- Closes the front of a parcel drone's pod against wind at 20 m/s and rain.
- Datum: the pod's centre plane (x = 0) and the horizontal seam between its lower and upper shells (z = 0); y runs aft.
- It lies on the pod's convex nose, whose surface is given; the foremost point is at y = −361.
- Opening to cover: a round-ended slot 574 × 110 mm, centred at z = −10, so the seam runs through it.
- Behind the opening, the top cover's hinge arms, at x = ±103 to ±121, reach y = −326 at z = 34 and lean further forward above that. Other equipment reaches y = −321 within 131 mm of the middle, up to z = 39, but only y = −245 at x = ±270.
- A camera housing, 40 × 26 mm oval, comes through at z = −118.
- Arm fittings of 36 mm diameter pass at x = ±190, z = −93.
- The upper shell must stay removable for service.
- 100 a year.

One skin has to bridge two shells that come apart. I bond it to the lower shell, and bed its lip on the upper one in silicone, which peels off for service.

It is thermoformed in ASA, 1 mm thick, because a single forming tool suits 100 large thin pieces a year and ASA stands sunlight. The tool follows the pod's surface with 0.2 mm left for adhesive.

The lip overlaps the opening by 4 mm, and by 1.6 mm above the arms. Inside it the skin turns back into a hollow. Its floor swells forward in the middle, to about y = −340, to clear the equipment, and lies at y = −255 at the ends. It is tightest at x = ±121, where the skin's back is at y = −327, just under 1 mm ahead of the hinge arms. The hollow narrows by 8 mm per side over 115 mm, about 4° of draft, so the piece leaves the tool.

Below, a 360 mm wide chin continues to z = −152 and surrounds the camera with 0.5 mm of clearance. Two 70 mm round cut-outs keep its edge away from the arms.

CAD program (FreeCAD, mm):

```python
"""Nose fairing. Lip, hollow and chin in one. It is bonded to the lower shell; on the upper one its lip is bedded in silicone, which peels off for service."""

import math
import FreeCAD as App
import Part
from FreeCAD import Vector

ARM_Z = 430  # plane of the arms above the floor
POD_Z, POD_PITCH = 466, 10  # nose-up at rest, level in cruise
POD_HALF, POD_NOSE, POD_CREST, POD_TOP, POD_KEEL = 373, -361, -100, 133, 202
POD_TAIL = 381
SPINE_HALF, SPINE_BLEND = 165, 60  # the back stays full over the parcel and falls away beside it
POD_LEAN = 0.0001  # draft: the share by which each half narrows in a millimetre from the seam
MOUTH_L, MOUTH_H, MOUTH_Z = 556, 92, -10  # nose recess
MOUTH_LIP = 13
MOUTH_FLOOR, MOUTH_BULGE = -255, (-241, 250, 99)  # deep at the ends; centre, half width and depth of the swelling between
CHIN_HALF, CHIN_Z = 180, -152
NOSE_T, NOSE_BOND = 1, 0.2
CAMERA_Z = -118
CAMERA_POD = (20, 13)
POD = App.Placement(Vector(0, 0, POD_Z), App.Rotation(Vector(1, 0, 0), -POD_PITCH))
LEVEL = POD.inverse()
RAYS = [App.Placement(Vector(0, 0, ARM_Z), App.Rotation(Vector(0, 0, 1), 60 * k)) for k in range(6)]


def polar(r, angle):
    return r * math.cos(math.radians(angle)), r * math.sin(math.radians(angle))


def pod_quarter(x, aft, upper):
    """Length, height and fullness (2 is an ellipse) of a quarter of the pod's lengthwise section at x."""
    taper = lambda n: max(1 - (abs(x) / POD_HALF) ** n, 1e-9) ** (1 / 2.2)
    flank = min(max((abs(x) - SPINE_HALF) / SPINE_BLEND, 0), 1)
    length = (POD_TAIL - POD_CREST) * taper(2.8) if aft else (POD_CREST - POD_NOSE) * taper(3)
    height = POD_TOP * taper(3.9) if upper else POD_KEEL * taper(3)
    back = 2.9 - 1.1 * flank**2 * (3 - 2 * flank)
    return length, height, (back if upper else 2.6) if aft else 2.2


def pod_row(x, angles):
    """Points (y from the crest, z) round that section; 0 degrees is the tail."""
    row = []
    for c, s in (polar(1, a) for a in angles):
        length, height, n = pod_quarter(x, c > 0, s > 0)
        r = (abs(c) ** n + abs(s) ** n) ** (-1 / n)
        row.append((length * r * c, height * r * s))
    return row


def pod_field(p):
    """Negative inside the pod."""
    lean = 1 - POD_LEAN * abs(p.z)
    length, height, n = pod_quarter(p.x / lean, p.y > POD_CREST, p.z > 0)
    return abs((p.y - POD_CREST) / lean / length) ** n + abs(p.z / height) ** n - 1


def skin_normal(p):
    steps = [Vector(0.01, 0, 0), Vector(0, 0.01, 0), Vector(0, 0, 0.01)]
    return Vector(*[pod_field(p + d) - pod_field(p - d) for d in steps]).normalize()


def skin_point(start, along):
    """Where a line from inside meets the skin."""
    near, far = Vector(start), start + Vector(along).normalize() * 600
    for _ in range(24):
        middle = (near + far) * 0.5
        near, far = (middle, far) if pod_field(middle) < 0 else (near, middle)
    return near


def pod_nose(inset=0):
    """The pod's front, in one surface across the seam."""
    sections = []
    for x in range(-324, 325, 18):
        heights = [z for _, z in pod_row(x, [180 + 7.5 * k for k in range(-9, 10)])]
        arch = [skin_point(Vector(x, POD_CREST, z), Vector(0, -1, 0)) for z in heights]
        arch = [p - (skin_normal(p) if abs(x) < 324 else Vector(0, -1.5, 0)) * inset for p in arch]
        curve = Part.BSplineCurve()
        curve.interpolate(Points=arch, Parameters=[float(k) for k in range(19)])
        sections.append(Part.Wire([curve.toShape(), Part.makeLine(arch[-1], arch[0])]))
    return Part.makeLoft(sections, True, False, False, 8)


def mouth(more, y):
    """The nose recess seen from the front, with a margin."""
    half, r = (MOUTH_L - MOUTH_H) / 2, MOUTH_H / 2 + more
    top, bottom = MOUTH_Z + r, MOUTH_Z - r
    a, b = Vector(-half, y, top), Vector(half, y, top)
    c, d = Vector(half, y, bottom), Vector(-half, y, bottom)
    return Part.Wire([
        Part.LineSegment(a, b).toShape(),
        Part.Arc(b, Vector(half + r, y, MOUTH_Z), c).toShape(),
        Part.LineSegment(c, d).toShape(),
        Part.Arc(d, Vector(-half - r, y, MOUTH_Z), a).toShape(),
    ])


def camera_eye(more, y):
    centre = Vector(0, y, CAMERA_Z)
    eye = Part.Ellipse(centre + Vector(CAMERA_POD[0] + more, 0, 0), centre + Vector(0, 0, CAMERA_POD[1] + more), centre)
    return Part.Wire([eye.toShape()])


def fairing_outline(y, depth):
    """The fairing seen from the front, as a block running forward from y."""
    forward = Vector(0, -depth, 0)
    arm = (LEVEL * RAYS[5]).multVec(Vector(380, 0, 0))
    lip = Part.Face(mouth(MOUTH_LIP, y)).extrude(forward)
    chin = Part.makeBox(2 * CHIN_HALF, depth, -CHIN_Z, Vector(-CHIN_HALF, y - depth, CHIN_Z))
    corners = [
        e for e in chin.Edges
        if abs(e.CenterOfMass.z - CHIN_Z) < 0.01 and abs(abs(e.CenterOfMass.x) - CHIN_HALF) < 0.01
    ]
    block = lip.fuse(chin.makeFillet(20, corners)).removeSplitter()
    hole = Part.makeCylinder(35, depth, Vector(arm.x + 4, y - depth, arm.z - 9), Vector(0, 1, 0))
    eye = Part.Face(camera_eye(0.5, y)).extrude(forward)
    return block.cut([hole, hole.mirror(Vector(0, 0, 0), Vector(1, 0, 0)), eye])


def recess(more):
    """The hollow of the nose: a drafted oval whose floor swells forward in the middle."""
    hollow = Part.makeLoft([mouth(more + 2, -370), mouth(more - 6, MOUTH_FLOOR + more)], True)
    bulge = Part.Ellipse(Vector(0, MOUTH_BULGE[0], 0), MOUTH_BULGE[1] - more, MOUTH_BULGE[2] - more)
    swelling = Part.Face(Part.Wire([bulge.toShape()]))
    hollow = hollow.cut([swelling.extrude(Vector(0, 0, 80)), swelling.extrude(Vector(0, 0, -80))])
    # all edges behind the mouth, save the smooth one along the middle of the swelling
    edges = [e for e in hollow.Edges if e.BoundBox.YMin > POD_NOSE and e.BoundBox.ZLength > 0.01]
    return hollow.makeFillet(4 + more, edges)


def recessed_nose(inset):
    nose = pod_nose(inset - NOSE_T - NOSE_BOND).cut(recess(inset))
    rim = [
        edge
        for face in nose.Faces
        for wire in face.Wires
        if not wire.isSame(face.OuterWire)
        for edge in wire.Edges
    ]
    return nose.makeFillet(3 - inset, rim)


fairing = fairing_outline(-245, 150)
fairing = fairing.common(recessed_nose(0))
fairing = fairing.cut(recessed_nose(NOSE_T))

result = fairing
Part.show(result)
```
